- Holds the air in where the piston rod leaves a pneumatic cylinder.
- Rod: ground stainless steel, 11.95 mm across, sliding at up to 1 m/s and free to turn. It is pushed through once from outside, led by an 11.3 mm shoulder.
- Housing: 20 mm bore, 4.5 mm long. On the outer side lies a flat washer with a 13 mm hole, on the inner side the flange of a plastic bush.
- Pressure comes from the inner side only, 0 to 12 bar; the washer can take the thrust.
- The air is unlubricated. Grease is given once, at assembly.
- -20 to +80 °C.
- Yearly need: 20,000.

Pressure from one side only suits a U-cup: the air itself spreads the lips, so they need little squeeze at low pressure and get more at 12 bar. It is moulded in TPU, which withstands rubbing better than soft rubber.

The heel lies on the washer and passes on 1.2 × 201 mm² = 241 N. It is 12.3 mm inside and 19.7 mm outside, so it touches neither rod nor housing while at rest, and only the lips rub.

The lips are moulded to 11.3 and 20.7 mm. That is about 0.33 mm of interference on the rod and 0.35 mm in the housing. The inner lip just accepts the rod's 11.3 mm shoulder without being stretched at first contact.

A length of 4 mm leaves 0.5 mm of room, so the lips' ends aren't pinched by the bush. The mould parts at the heel, which keeps flash off the lips.

The part in FreeCAD (millimetres):

```python
"""Rod seal."""

import FreeCAD as App
import Part
from FreeCAD import Vector

rod_seal_d = 20
rod_seal_length = 4
rod_d = 12
lip_squeeze = 0.35                  # on the radius: the lips are moulded this far past the nominal 12 and 20 mm


def half_section(points):
    """The half section of a round piece, from (diameter, z) corners."""
    corners = [Vector(d / 2, 0, z) for d, z in points]
    return Part.Face(Part.makePolygon(corners + corners[:1]))


def cup_outline(inner, outer, length):
    """A U-cup between two diameters: heel at z = 0, lips toward the pressure."""
    reach, middle, crest = 2 * lip_squeeze, (inner + outer) / 2, length - 0.5
    return [(inner + 0.3, 0), (outer - 0.3, 0), (outer - 0.2, 1.2), (outer + reach, crest), (outer, length), (outer - 1.2, length), (middle + 0.9, 1.5),
            (middle - 0.9, 1.5), (inner + 1.2, length), (inner, length), (inner - reach, crest), (inner + 0.2, 1.2)]


seal = half_section(cup_outline(rod_d, rod_seal_d, rod_seal_length)).revolve(Vector(0, 0, 0), Vector(0, 0, 1), 360)

result = seal
Part.show(result)
```
